Design the piece that joins a bought wheel to a gearmotor's shaft. The shaft is 15 mm in diameter and 28 mm long from a 20 mm shoulder, which is the datum. It has an M5 thread in its end and a 5 x 5 x 20 mm key that starts 4 mm from the shoulder, its top 9.5 mm from the axis.

The wheel has an 8 mm web with a 30 mm bore and four 5.5 mm holes on a 48 mm circle. The web's near face must lie 21 mm from the shoulder. A 25 mm washer closes the end.

Peak torque is 10 N m in both directions, and up to 320 N acts across the shaft. The wheel must come off without disturbing the shaft joint. Each robot has two, so 600 a year, used indoors.

Every face that matters is round about one axis, so this is a turned piece, in aluminium 6061. Pilot, flange and bore are cut in one chucking, so that the wheel runs true to the shaft.

At 10 N m the key pushes with 10/0.0075 = 1,330 N on about 15 x 2 mm of keyway, as its ends are round. That is 44 MPa, which aluminium stands easily. The keyway is broached to 9.8 mm from the axis and leaves 0.3 mm over the key.

The hub is 29 mm long, 1 mm more than the shaft, so the end washer clamps the hub and not the shaft. A 62 mm flange, 8 mm thick, gives the four M5 wheel screws 8 mm of thread. Beyond it a pilot of 29.96 mm centres the web over 7 of its 8 mm. The wheel's screws enter from outside, clear of the washer.

CAD program (FreeCAD, mm):

```python
"""Wheel hub."""

import math

import FreeCAD as App
import Part
from FreeCAD import Vector

SHAFT_D = 15
KEY = 5
KEYWAY = 9.8
HUB_D = 30
HUB_L = 29
HUB_FLANGE_D = 62
HUB_FLANGE = (13, 21)
HUB_PCD = 48


def circle_of(d, count, start=0, z=0):
    angles = [math.radians(start + 360 * k / count) for k in range(count)]
    return [Vector(d / 2 * math.cos(a), d / 2 * math.sin(a), z) for a in angles]


def holes(places, d, depth):
    return [Part.makeCylinder(d / 2, depth, place, Vector(0, 0, -1)) for place in places]


def turned(profile):
    """Revolves corners (radius, z) about z."""
    points = [Vector(r, 0, z) for r, z in profile]
    section = Part.Face(Part.makePolygon(points + points[:1]))
    return section.revolve(Vector(0, 0, 0), Vector(0, 0, 1), 360)


HUB_PROFILE = [(HUB_D / 2 - 0.5, 0), (HUB_D / 2, 0.5), (HUB_D / 2, HUB_FLANGE[0]), (HUB_FLANGE_D / 2, HUB_FLANGE[0]), (HUB_FLANGE_D / 2, HUB_FLANGE[1]),
               (HUB_D / 2 - 0.02, HUB_FLANGE[1]), (HUB_D / 2 - 0.02, HUB_L - 0.8), (HUB_D / 2 - 0.82, HUB_L)]

hub = turned([(SHAFT_D / 2, HUB_L), (SHAFT_D / 2, 0.5), (SHAFT_D / 2 + 0.5, 0), *HUB_PROFILE])
hub = hub.cut(Part.makeBox(KEYWAY, KEY, HUB_L, Vector(0, -KEY / 2, 0)))
hub = hub.cut(holes(circle_of(HUB_PCD, 4, 45, HUB_FLANGE[1]), 5, HUB_FLANGE[1] - HUB_FLANGE[0]))

result = hub.removeSplitter()
Part.show(result)
```
